Wiring box on top of a servo motor. From the front edge of the housing under it, x runs rearward; y is sideways from the middle, z up.

1. Housing: M5 threads at x = 13 and 49, y = ±29; earth screw M5 at x = 31, y = -29. Leads rise through a 46 x 32 mm window centred at x = 33. Round it, a 2 mm gasket lies in a 1.6 mm deep groove in the housing, about a 51 x 72 mm land centred at x = 34, and seals against the box's flat underside. In front of x = 0 lies a hot tube that the box must not touch.
2. Front entries: 1/2 inch conduit fitting (21 mm thread, 9 mm long) and a bayonet receptacle with a 20.6 mm body and four M3 screws on a 23 mm square.
3. Inside: terminal strip 64 x 23 mm, on two M3 screws 39 mm apart.
4. Lid: 119 x 138 x 2.5 mm, centred at x = 8.5, with eight M4 screws: (±50, ±58.5), (±54, 0) and (0, ±63.5) from its centre. Its gasket is 2 mm thick and 3.2 mm wide.
5. Frame width 142 mm. IP65, earth-bonded; 400 a year.

The box needs thick places for threads and thin walls elsewhere, in small numbers. I sand cast it in A356, upside down over a core, and mill the seat, the rim and the front wall.

It overhangs the tube by 54.5 mm to make room for the terminals. The underside is cut back 0.5 mm there, so it stands on the housing alone.

Side and rear walls are 5.5 mm. The front wall is 9 mm, for the full length of the conduit thread. The receptacle's M3 holes end inside that wall, so no water path passes its gasket.

Eight bosses of 7.5 mm radius take the lid screws. A 1.6 mm rebate inside them holds the gasket, so the lid closes on bare metal, which carries the earth bond and limits the squeeze to a fifth.

The terminal strip stands on a rail whose top is at z = 18. Its blind threads end above the 6 mm floor. The earth screw has a boss of its own and passes through into the housing. A lip along the front stands flush with the lid.

The part in CadQuery (millimetres):

```python
"""Terminal box. Here x = 0 is the middle of the lid, 8.5 mm behind the housing's front edge, and z = 0 is the underside.

Names that end in _X are distances behind the motor's mounting face. WINDOW_Z and BOX_SCREW_Z are no heights: they run rearward from the housing's front edge."""

import math
import cadquery as cq

SEAM = 0.5  # broken edge that marks the joint of box and lid
DRAFT, POCKET_DRAFT, CAST_R = 1, 2, 3
FLANGE_T = 19
TUBE_L = 256
TUBE_X = FLANGE_T
HOUSING_X = TUBE_X + TUBE_L
WINDOW_W = 32
WINDOW_Z = (10, 56)
WINDOW_R = 7
BOX_SCREW_Z = (13, 49)
BOX_SCREW_Y = 29
BOX_X, BOX_W, BOX_H, BOX_R = 283.5, 138, 53.5, 6
LID_L, LID_T = 119, 2.5
LIP_T, LIP_GAP = 3.2, 0.3
GASKET_GAP = 1.6
REBATE_W = 3.5
OVERHANG_GAP = 0.5  # the box stands on the rear housing alone, clear of the tube
BOX_FRONT = -(LID_L / 2 + LIP_GAP + LIP_T)
BOX_WALL, BOX_FRONT_WALL, BOX_FLOOR, BOX_BOSS_R, BOX_DRAFT = 5.5, 9, 6, 7.5, 1.5
FLOOR_R = 2
LID_CORNER, LID_MIDDLE = (50, 58.5), (54, 63.5)  # screws at the corners and at the middle of each side
LID_TAP, LID_DRILL = 11, 14
ENTRY_Z, RECEPTACLE_Y, CONDUIT_Y = 28.5, 25.5, -24
SHELL_PITCH = 23
SHELL_HOLE = 21
SHELL_TAP = 4.6
SHELL_DRILL = 5.4
CONDUIT_THREAD = 21
PAD_Z, EARTH_Z, RAIL_W = 18, 9, 9  # top of the terminal rail and of the earth boss
STRIP_AT = (-13.5, -11)
EARTH_R = 6
STRIP_TAP, STRIP_DRILL = 8, 10
SPOTFACE_D, SPOTFACE_Z = 12, 4.5
POLES = 5
POLE_PITCH = 13
CLEAR = {3: 3.4, 4: 4.5, 5: 5.5, 6: 6.6}  # ISO 273
PITCH = {3: 0.5, 4: 0.7, 5: 0.8, 6: 1, 8: 1.25}


def quarters(x, y):
    return [(x, y), (-x, y), (-x, -y), (x, -y)]


LID_HOLES = quarters(*LID_CORNER) + [(LID_MIDDLE[0], 0), (0, LID_MIDDLE[1]), (-LID_MIDDLE[0], 0), (0, -LID_MIDDLE[1])]
OVERHANG_TO = HOUSING_X + OVERHANG_GAP - BOX_X
WINDOW_AT, WINDOW_L = HOUSING_X + sum(WINDOW_Z) / 2 - BOX_X, WINDOW_Z[1] - WINDOW_Z[0]
BOX_HOLES = [(HOUSING_X + z - BOX_X, y) for z in BOX_SCREW_Z for y in (-BOX_SCREW_Y, BOX_SCREW_Y)]
EARTH_HOLE = (sum(BOX_SCREW_Z) / 2, -BOX_SCREW_Y)  # in the rear housing: the earth screw passes through the box into the frame
EARTH_AT = (HOUSING_X + EARTH_HOLE[0] - BOX_X, EARTH_HOLE[1])
STRIP_HOLES = [(STRIP_AT[0], STRIP_AT[1] + side * (POLES - 2) * POLE_PITCH / 2) for side in (-1, 1)]
SHELL_HOLES = quarters(SHELL_PITCH / 2, SHELL_PITCH / 2)


def tapped_holes(workplane, points, d, thread, drilled):
    """Blind tapped holes that run down from the workplane: thread, core hole and drill point."""
    core = (d - PITCH[d]) / 2
    hole = (
        cq.Workplane("XZ")
        .polyline([(0, 0), (d / 2, 0), (d / 2, -thread), (core, -thread), (core, -drilled), (0, -drilled - core / math.tan(math.radians(70)))])
        .close()
        .revolve(360, (0, 0, 0), (0, 1, 0))
        .val()
    )
    return workplane.pushPoints(points).eachpoint(lambda at: hole.moved(at), True)


def lid_outline(z, grow=0):
    """Square at the front, where it meets the lip, and round at the rear corners."""
    rear, side, r = LID_L / 2 + grow, BOX_W / 2 + grow, BOX_R + grow
    return (
        cq.Workplane(origin=(0, 0, z))
        .moveTo(BOX_FRONT, -side)
        .lineTo(rear - r, -side)
        .tangentArcPoint((rear, -side + r), relative=False)
        .lineTo(rear, side - r)
        .tangentArcPoint((rear - r, side), relative=False)
        .lineTo(BOX_FRONT, side)
        .close()
        .val()
    )


def box_mouth(z, grow=0):
    """The opening of the box: its walls, with a boss for each lid screw, and fillets between them."""
    blend = CAST_R + 1
    front, rear, side, boss = BOX_FRONT + BOX_FRONT_WALL + blend, LID_L / 2 - BOX_WALL - blend, BOX_W / 2 - BOX_WALL - blend, BOX_BOSS_R + blend
    mouth = (
        cq.Sketch()
        .push([((front + rear) / 2, 0)])
        .rect(rear - front, 2 * side)
        .push([cq.Location((x, y, 0), (0, 0, 1), math.degrees(math.atan2(y, x))) for x, y in LID_HOLES])
        .circle(boss, mode="s")
        .reset()
    )
    return mouth.wires().val().offset2D(blend + grow)[0].moved(cq.Location((0, 0, z)))


def box_room(stock=0):
    """The cast inside of the box, less the terminal rail and the earth boss; stock is left on their tops."""
    top = BOX_H + LID_T + 3
    slope = math.tan(math.radians(BOX_DRAFT))
    room = cq.Solid.makeLoft([box_mouth(z, (z - BOX_H) * slope) for z in (BOX_FLOOR, top)], True)
    floor = cq.Workplane(origin=(0, 0, BOX_FLOOR))
    rail = floor.center(*STRIP_AT).slot2D(POLES * POLE_PITCH, RAIL_W, 90).extrude(PAD_Z + stock - BOX_FLOOR, taper=POCKET_DRAFT)
    earth = (
        cq.Workplane(origin=(*EARTH_AT, BOX_FLOOR))
        .circle(EARTH_R)
        .extrude(EARTH_Z + stock - BOX_FLOOR, taper=POCKET_DRAFT)
    )
    return cq.Workplane(obj=room).cut(rail).cut(earth).faces("<Z").edges().fillet(FLOOR_R)


shell = cq.Solid.makeLoft(
    [
        lid_outline(0, -(BOX_H - SEAM) * math.tan(math.radians(DRAFT))),
        lid_outline(BOX_H - SEAM),
        lid_outline(BOX_H, -SEAM),
    ],
    True,
)
lip = cq.Workplane(origin=(BOX_FRONT + LIP_T / 2, 0, BOX_H - 2 * SEAM)).box(LIP_T, BOX_W, LID_T + 2 * SEAM, centered=(True, True, False))
box = cq.Workplane(obj=shell).union(lip).cut(box_room())

# for the lid's gasket, which runs inside the screws
box = box.cut(cq.Workplane().add(box_mouth(BOX_H, REBATE_W)).toPending().extrude(-GASKET_GAP))

overhang = cq.Workplane(origin=(OVERHANG_TO - LID_L / 2, 0, 0)).box(LID_L, BOX_W, OVERHANG_GAP, centered=(True, True, False))
window = (
    cq.Workplane(origin=(WINDOW_AT, 0, 0))
    .box(WINDOW_L, WINDOW_W, BOX_FLOOR + FLOOR_R + 1, centered=(True, True, False))
    .edges("|Z")
    .fillet(WINDOW_R)
)
box = box.cut(overhang).cut(window)

box = (
    box.copyWorkplane(cq.Workplane(origin=(0, 0, SPOTFACE_Z + 2)))
    .pushPoints(BOX_HOLES)
    .cboreHole(CLEAR[5], SPOTFACE_D, 2)
)
box = box.cut(tapped_holes(cq.Workplane(origin=(0, 0, BOX_H)), LID_HOLES, 4, LID_TAP, LID_DRILL))
box = box.cut(tapped_holes(cq.Workplane(origin=(0, 0, PAD_Z)), STRIP_HOLES, 3, STRIP_TAP, STRIP_DRILL))
box = box.copyWorkplane(cq.Workplane(origin=(0, 0, EARTH_Z))).pushPoints([EARTH_AT]).hole(CLEAR[5])

wall = cq.Workplane("ZY", origin=(BOX_FRONT, 0, 0))
box = box.copyWorkplane(wall).pushPoints([(ENTRY_Z, CONDUIT_Y)]).hole(CONDUIT_THREAD, 2 * BOX_FRONT_WALL)
box = box.copyWorkplane(wall).pushPoints([(ENTRY_Z, RECEPTACLE_Y)]).hole(SHELL_HOLE, 2 * BOX_FRONT_WALL)
box = box.cut(tapped_holes(wall, [(ENTRY_Z + z, RECEPTACLE_Y + y) for y, z in SHELL_HOLES], 3, SHELL_TAP, SHELL_DRILL))

result = box
```
